Four of these carry the pull of a 10 t hand-operated bench press from its head down to the two pins under its bed; together they take at most 103 kN, so each takes 26 kN. Measured up from the bench and out from the press's centre line, each lies flat against the inside of a base rail (5 to 50 mm up) and a head beam (637 to 707 mm up), meets end plates and, on the right, the pump's mounting plate 240 mm out, and must clear bed spacers that reach 168.5 mm out. A 22 mm pin is pushed through a front and a back one by hand, and rests with its axis 205 mm out and 85, 163 or 241 mm up; 8,000 pieces are needed a year, for damp indoor air.

The job is plain tension between the head and a bed pin, so a flat strip is enough. It is laser-cut from 6 mm S355, outline and holes in one go, and welded to the beam and rail.

- **Width:** 70 mm, centred on the pins. It touches the end plates and leaves the bed spacers 1.5 mm.
- **Length:** 686 mm. Each end stops 8 mm short of the beam's or rail's outer edge, which leaves a ledge for a fillet weld.
- **Holes:** 24 mm, so that a 22 mm pin still slides through two uprights that welding has moved slightly. Their centres are 73, 151 and 229 mm from the lower end, 1 mm above the pin axes, because the pins rest on the bottom of the holes.
- **Stress:** beside a hole, 26,000 N / (46 x 6) mm² = 94 MPa. Under the pin, 26,000 N / (22 x 6) mm² = 197 MPa. S355 yields at 355 MPa.

CAD program (build123d, mm):

```python
"""Upright, lying flat: y runs up the press from the middle of the lower end, which is 13 mm above the bench and 205 mm out from the centre line."""

from build123d import *

FRAME_H = 707
UPRIGHT_W, UPRIGHT_T, WELD_LAND = 70, 6, 8
PIN_HOLE_D, PIN_HOLE_Z, PIN_HOLE_PITCH, PIN_HOLES = 24, 86, 78, 3
BASE_Z = 5
UPRIGHT_Z = BASE_Z + WELD_LAND
UPRIGHT_L = FRAME_H - WELD_LAND - UPRIGHT_Z

with BuildPart() as upright:
    with BuildSketch():
        Rectangle(UPRIGHT_W, UPRIGHT_L, align=(Align.CENTER, Align.MIN))
        with Locations([(0, PIN_HOLE_Z - UPRIGHT_Z + i * PIN_HOLE_PITCH) for i in range(PIN_HOLES)]):
            Circle(PIN_HOLE_D / 2, mode=Mode.SUBTRACT)
    extrude(amount=UPRIGHT_T)

result = upright.part
```
